- Carries the lid hinge of a benchtop hot plate on the tray's rear wall, and stops the lid at 105° open.
- Datum: the horizontal hinge axis. The tray wall stands 15 mm ahead of it, its top edge 1.2 mm below. Two M5 threads in the wall lie 20 mm apart, 16 mm below the axis.
- Pin: 5.95 mm, with a flat 2.2 mm below its centre. It must not turn under 1.2 N m.
- Balance spring round the pin: 18.2 mm outside, on an arbor 30 mm long. Its lower leg points at the tray and presses down 9.1 mm below the axis.
- Lid fork: ears 46 mm apart. At 105° its flat bridge lies 7 mm from the axis, falls 15° rearward and covers 9 to 23 mm along that slope.
- Worst load: 17 N rearward on the open lid, 190 mm from the axis.
- About 120 °C.
- 300 a year, without money for moulds.

The block has to hold a pin still, house a spring and take the open lid's push, all at 120 °C. With no mould to pay for, I mill it from 6061-T6 and hard anodise it against wear at the stop and under the spring leg.

- **Width:** 45 mm leaves 0.5 mm to each fork ear.
- **Slot:** 31 mm wide for the 30 mm arbor. Its floor is 9.1 mm below the axis, where the spring's lower leg bears.
- **Cheeks:** 7 mm each. An M4 set screw rises through each one onto the pin's flat, with 1.5 mm of metal either side of the thread.
- **Tail:** the cheek tops fall 15° to the rear, so the bridge lands flat. They meet over 2 × 7 × 6.6 = 92 mm². The push gives 17 N × 190 mm / 12.4 mm = 260 N there, about 3 MPa.
- **Front:** it ends 2 mm below the axis, so it bears on the tray only.
- **Fixing:** two M5 holes run through from behind, their countersinks 1.3 mm clear of the slot floor.

The model, in OpenSCAD:

```openscad
// Hinge block. The sloping tail stops the fork's bridge, past centre. The spring lies between the cheeks.

$fn = 96;
eps = 0.01;

CLEAR = 5.5;  // M5 clearance hole
COUNTERSINK = 11.2;  // countersink for ISO 10642 M5
HINGE_OUT = 15;
KNUCKLE_R = 7;
OPENING = 105;
BORE = 6;
BLOCK_W = 45;
TAIL = 17;
BLOCK_DROP = 24;
BLOCK_RISE = 35;
HINGE_PITCH = 20;
HINGE_SCREW_Z = 16;
WIRE = 2.2;
COIL_R = 8;
SLOT_W = 31;
COIL_OUT = COIL_R + WIRE / 2;

HINGE_X = [-HINGE_PITCH / 2, HINGE_PITCH / 2];
CHEEKS = [for (i = [-1, 1]) i * (BLOCK_W + SLOT_W) / 4];

// The point at y on the line that touches the knuckle at this angle.
function tangent(angle, y) = [y, (KNUCKLE_R - y * cos(angle)) / sin(angle)];

front = 90 + BLOCK_RISE;
stop = 180 - OPENING;

module profile() {
    difference() {
        hull() {
            circle(KNUCKLE_R);
            polygon([
                [-HINGE_OUT, -BLOCK_DROP],
                [TAIL, -BLOCK_DROP],
                tangent(stop, TAIL),
                tangent(front, -HINGE_OUT)
            ]);
        }
        circle(d = BORE);
    }
}

// Runs from the origin along +Z, with a 90 degree countersink at the origin.
module countersunk_hole(depth) {
    cylinder(h = depth + eps, d = CLEAR);
    translate([0, 0, -eps])
        cylinder(h = COUNTERSINK / 2 + eps, r1 = COUNTERSINK / 2 + eps, r2 = 0);
}

module block() {
    difference() {
        rotate([90, 0, 90])
            linear_extrude(BLOCK_W, center = true)
                profile();

        cube([SLOT_W, 3 * TAIL, 2 * COIL_OUT], center = true);

        for (x = CHEEKS)
            translate([x, 0, -BLOCK_DROP - eps])
                cylinder(h = BLOCK_DROP + eps, r = 2);

        for (x = HINGE_X)
            translate([x, TAIL, -HINGE_SCREW_Z])
                rotate([90, 0, 0])
                    countersunk_hole(TAIL + HINGE_OUT);
    }
}

block();
```
